- Front housing of a drone's tilting camera head; a separate back closes it.
- Datum: where tilt axis (x) and pan axis meet; distances ahead and below.
- Yoke: 35 mm wide between its cheeks, hollow to radius 27.3, and to 28.1 over the middle 26 mm where the window's rim passes.
- Tilts from 20° up to 90° down. A fixed lug 4 long and 2 wide, at radius 9 straight below the axis, stands 1.5 into the face at x = -17.
- Bearing 12 x 3.5 mm at x = -17; leads pass through it.
- Motor rotor, 20 mm across, with its face at x = 15.5 and M2 screws 4 to each side of the axis.
- Thermal core 21 x 21 x 11 mm, from 7 ahead to 4 behind, lens 17; window 19 x 1.
- Day camera 8 x 8 mm, lens 5.8, 17.5 below; window 20 x 8 x 1.
- Back: joins 12 behind; tapping screws 2.2 x 6.5, which reach 5 into the housing, at x = 0, 17.5 above, and at x = -10 and 10, 15 below.
- As light as possible, for a 0.008 N m motor. 200 a year.

A small motor wants a light, well-balanced drum. This one is a hollow ball of 26.5 mm radius, cut flat at both sides to 34 mm, with 1.5 mm walls and a flat front 3 mm thick. Its round face clears the yoke by 0.8 mm, its flat sides by 0.5.

Printing in nylon powder makes the shell, its bosses and the camera seats in one piece. It isn't precise enough for a bearing, so that seat is finished to 12.02 mm on the mill, and the bearing is glued in. The thermal window has only 0.1 mm of room, both lenses and the day window 0.2, and printing can stray by 0.3; so their seats are milled to size too, and the day lens has a round hole of 6 mm, which a mill can finish. The print leaves 0.5 mm of stock at all these seats.

A 26 mm bezel stands 1.5 mm proud round the thermal window and protects it. Its rim turns at radius 27.3, which the yoke's deeper middle allows. The day window has a pocket of its own, but the ball curves away under it: on the ball alone, the lower corners of the 20 mm glass would overhang their seat by 1.2 mm, where a knock can chip them. So the seat is carried out past the ball under the whole glass, 1.5 mm thick, with a 1.5 mm rim round it up to the glass's face, 16 ahead. This rim stays below the tilt axis at every angle, so it can't meet the yoke's bridge, which lies above.

A groove in the bearing side takes the stop lug over the whole tilt. The housing ends 12 mm behind the axis, so both cameras go in from the rear. Three bosses take the back's tapping screws.

The part in FreeCAD (millimetres):

```python
"""Camera drum. The origin is where the axes meet; the cameras look to -y, and z points up.
The seats of bearing, windows and lenses are drawn as milled; the print leaves 0.5 of stock there."""

import math
import FreeCAD as App
import Part
from FreeCAD import Vector

WALL = 1.5
RETAINER = 0.02
TILT = (-20, 90)
DRUM_R, DRUM_X, DRUM_FACE, DRUM_SPLIT = 26.5, 17, -22.5, 12
BEZEL_D = 26
BEZEL_H = 1.5
EYE_D = 19
EYE_T = 1
LENS_D = 17
CORE_Y = -7
DAY_Z, DAY_Y, DAY_W, DAY_H, DAY_BODY = -17.5, -15, 20, 8, 8
DRUM_SCREWS = [(0, 17.5), (-10, -15), (10, -15)]
TILT_D = 20
TILT_X = 15.5
TILT_SCREW_R = 4
IDLER_D = 12
IDLER_W = 3.5
TILT_STOP_R = 9
LUG_W = 2
LUG_L = 4
LUG_IN = 1.5

XY = App.Placement()
XZ = App.Placement(Vector(), App.Rotation(Vector(1, 0, 0), 90))  # normal -y
YZ = App.Placement(Vector(), App.Rotation(Vector(1, 1, 1), 120))  # normal +x


def rods(places, d, start, end, plane=XY):
    """Cylinders square to the plane at the places."""
    return [Part.makeCylinder(d / 2, end - start, Vector(x, y, start)).transformed(plane.toMatrix())
            for x, y in places]


def sector(r, width, angles, start, end, plane=XY):
    """Part of a ring square to the plane, between two angles."""
    base, axis = Vector(0, 0, start), Vector(0, 0, 1)
    outer = Part.makeCylinder(r + width / 2, end - start, base, axis, angles[1] - angles[0])
    ring = outer.cut(Part.makeCylinder(r - width / 2, end - start, base, axis))
    return ring.rotated(Vector(), axis, angles[0]).transformed(plane.toMatrix())


def block(x, y, z, r=0, plane=XY):
    """A box between the pairs x, y and z, its upright edges rounded by r."""
    box = Part.makeBox(x[1] - x[0], y[1] - y[0], z[1] - z[0], Vector(x[0], y[0], z[0]))
    if r:
        middle = (z[0] + z[1]) / 2
        box = box.makeFillet(r, [e for e in box.Edges if abs(e.CenterOfMass.z - middle) < 1e-4])
    return box.transformed(plane.toMatrix())


def span(size, middle=0):
    return middle - size / 2, middle + size / 2


O = [(0, 0)]
FAR = 200
TILT_SCREWS = [(-TILT_SCREW_R, 0), (TILT_SCREW_R, 0)]
PILOT = 1.7  # for tapping screws 2.2


def lug_angles(r, travel=(0, 0), spare=0):
    """What a stop lug at radius r covers, seen from a piece that turns through the travel."""
    half = math.degrees(LUG_L / 2 / r) + spare
    return -90 - travel[1] - half, -90 - travel[0] + half


def drum_body(inset=0):
    ball = Part.makeSphere(DRUM_R - inset).rotated(Vector(), Vector(0, 1, 0), 90)
    return ball.common(block(span(2 * (DRUM_X - inset)), (DRUM_FACE + 2 * inset, FAR), span(FAR)))


inside = rods(O, IDLER_D + 4, -DRUM_X, IDLER_W + 1 - DRUM_X, YZ)
inside += rods(O, 2 * TILT_STOP_R + LUG_W + 3, -DRUM_X, LUG_IN + 1.7 - DRUM_X, YZ)
inside += rods(O, TILT_D + 3, TILT_X - 2, DRUM_X, YZ)
inside += rods(O, LENS_D + 3, -CORE_Y, FAR, XZ)
inside += rods(DRUM_SCREWS, 5, -DRUM_SPLIT, -DRUM_SPLIT + 7, XZ)
for x, z in DRUM_SCREWS:
    inside.append(block(span(2, x), (DRUM_SPLIT - 7, DRUM_SPLIT), sorted((z, 2 * z))))
inside.append(block(span(DAY_W + 3.5), (-FAR, DAY_Y + 4), span(DAY_H + 3.5, DAY_Z)))
inside = inside[0].multiFuse(inside[1:]).removeSplitter().common(drum_body(WALL / 3))

part = drum_body().cut(drum_body(WALL)).fuse(inside).removeSplitter()
part = part.common(block(span(FAR), (-FAR, DRUM_SPLIT), span(FAR)))
bezel = rods(O, BEZEL_D, -DRUM_FACE - 1, -DRUM_FACE + BEZEL_H, XZ)[0]
# carries the day window's seat out past the ball, with a rim up to the glass's face
seat = block(span(DAY_W + 0.2 + 2 * WALL), span(DAY_H + 0.2 + 2 * WALL, DAY_Z),
             (-DAY_Y - WALL, -DAY_Y + EYE_T), 2 + WALL, XZ)
part = part.fuse(bezel).fuse(seat).removeSplitter()

cuts = rods(O, EYE_D + 0.1, -DRUM_FACE - EYE_T, -DRUM_FACE, XZ)
cuts.append(Part.makeCone(EYE_D / 2 + 0.05, BEZEL_D / 2 - BEZEL_H, BEZEL_H,
                          Vector(0, DRUM_FACE, 0), Vector(0, -1, 0)))
cuts += rods(O, LENS_D + 0.2, 0, FAR, XZ)
cuts.append(block(span(DAY_W + 0.2), span(DAY_H + 0.2, DAY_Z), (-DAY_Y, FAR), 2, XZ))
cuts += rods([(0, DAY_Z)], DAY_BODY - 2, 0, FAR, XZ)
cuts += rods(O, IDLER_D + RETAINER, -FAR, IDLER_W - DRUM_X, YZ)
cuts.append(sector(TILT_STOP_R, LUG_W + 0.6, lug_angles(TILT_STOP_R, TILT, 3),
                   -DRUM_X - 1, LUG_IN + 0.5 - DRUM_X, YZ))
cuts += rods(O, IDLER_D - 1.4, -FAR, 0, YZ)
cuts += rods(O, TILT_D + 0.3, TILT_X, FAR, YZ)
cuts += rods(TILT_SCREWS, 2.3, 0, FAR, YZ)
cuts += rods(DRUM_SCREWS, PILOT, -DRUM_SPLIT, -DRUM_SPLIT + 6, XZ)
for tool in cuts:
    part = part.cut(tool)

result = part.removeSplitter()
Part.show(result)
```
